A stepper motor with brake and encoder needs a closed case beside an actuator's body. Plates that are designed separately shut both ends. The datum is the motor's axis at the motor-side end.

- Contents: motor 56.4 mm square; a cable lug up to 39.5 mm above the axis; the encoder's plug ends 133 mm in.
- Connectors in the far plate reach 9 mm back into the case; the leads between them and the plug need at least 15 mm.
- End plates: pilots of 80.3 x 72.3 mm, 2 mm long, their centre 4 mm above the axis, with the corners cut out by 7 mm; M4 screws at ±38 across, 38 up and 30 down.
- Actuator's body 46 mm to one side; machine face 37 mm below.
- 16 W of heat in a room at 35 °C; electronics stop at 80 °C.
- An M3 earth screw, reachable from the far end. IP40. 400 a year.

The case has one section from end to end, so it is a sawn extrusion in 6063 aluminium. Its length adds up from the contents: 133 mm to the plug, 9 mm of connectors, and 18 mm for the leads make 160 mm.

The cavity is 81 x 73 mm, which takes the pilots with 0.35 mm all round. With 2.5 mm walls the outside is 86 x 78 mm, 3 mm from the body and 2 mm above the machine. The corners are thickened into bosses, tapped M4 and 12 mm deep at both ends, so no separate tie rods are needed.

Heat leaves through the walls. Their 0.052 m² at about 10 W/m²K run some 30 K above the room, or 65 °C at the wall. That leaves the electronics little margin and has to be tested.

A 3.4 mm hole for the earth screw goes through the wall next to the body, 32 mm from the far end, where a hand can reach the nut.

The model, in build123d:

```python
"""Motor housing."""

from build123d import *

def box(x0, y0, x1, y1, r=0):
    return [(x0, y0, r), (x1, y0, r), (x1, y1, r), (x0, y1, r)]


def inset(limits, by):
    x0, y0, x1, y1 = limits
    return x0 + by, y0 + by, x1 - by, y1 - by


def notched(limits, cut, r_notch, r_tip):
    """A rectangle with a square of side cut taken out of each corner."""
    x0, y0, x1, y1 = limits
    return [(x1 - cut, y0, r_tip), (x1 - cut, y0 + cut, r_notch), (x1, y0 + cut, r_tip),
            (x1, y1 - cut, r_tip), (x1 - cut, y1 - cut, r_notch), (x1 - cut, y1, r_tip),
            (x0 + cut, y1, r_tip), (x0 + cut, y1 - cut, r_notch), (x0, y1 - cut, r_tip),
            (x0, y0 + cut, r_tip), (x0 + cut, y0 + cut, r_notch), (x0 + cut, y0, r_tip)]


def corners_of(limits):
    return [(x, y) for x, y, _ in box(*limits)]


PITCH = {3: 0.5, 4: 0.7, 5: 0.8, 6: 1.0}  # ISO metric coarse
CLEARANCE = {3: 3.4, 4: 4.5, 5: 5.5, 6: 6.6}  # ISO 273 medium
AXIS_H = 37
UNIT = (-43, 2 - AXIS_H, 43, 80 - AXIS_H)
UNIT_R, UNIT_WALL, UNIT_BOSS, UNIT_EDGE, UNIT_M, UNIT_THREAD = 3, 2.5, 7, 5, 4, 12
UNIT_SCREWS = corners_of(inset(UNIT, UNIT_EDGE))
UNIT_ROOM = notched(inset(UNIT, UNIT_WALL), UNIT_BOSS, 4.5, 1)
MOTOR_HOUSING_L = 160
BOND_SCREW = (24, 128)  # earth screw in the wall next to the body (+x): height over the axis, distance from the motor-side end
DOWN = (Align.CENTER, Align.CENTER, Align.MAX)
Z = (0, 0, 1)


def section(corners, z=0):
    """The sketch of a section, at height z."""
    with BuildSketch(Plane.XY.offset(z)) as sketch:
        Polygon(*[(x, y) for x, y, _ in corners], align=None)
        for x, y, radius in corners:
            if radius:
                fillet(sketch.vertices().sort_by_distance((x, y, 0))[0], radius)
    return sketch.sketch


def from_front(z, spots):
    return Locations(*[(x, y, z) for x, y in spots])


def from_rear(z, spots):
    return Locations(*[Location((x, y, z), (180, 0, 0)) for x, y in spots])


def hole(d, depth, lead_in=0):
    Cylinder(d / 2, depth, align=DOWN, mode=Mode.SUBTRACT)
    if lead_in:
        Cone(d / 2, d / 2 + lead_in, lead_in, align=DOWN, mode=Mode.SUBTRACT)


def tapped_hole(m, depth, spare=3):
    """A blind thread, with its core hole so many pitches deeper."""
    hole(m, depth)
    hole(m - PITCH[m], depth + spare * PITCH[m])


def motor_housing_profile():
    with BuildSketch() as sketch:
        add(section(box(*UNIT, UNIT_R)))
        add(section(UNIT_ROOM), mode=Mode.SUBTRACT)
    return sketch.sketch


with BuildPart() as housing:
    extrude(motor_housing_profile(), MOTOR_HOUSING_L, dir=Z)
    with from_front(MOTOR_HOUSING_L, UNIT_SCREWS):
        tapped_hole(UNIT_M, UNIT_THREAD)
    with from_rear(0, UNIT_SCREWS):
        tapped_hole(UNIT_M, UNIT_THREAD)
    with Locations(Location((UNIT[2], *BOND_SCREW), (0, 90, 0))):
        hole(CLEARANCE[3], UNIT_WALL)

result = housing.part
```
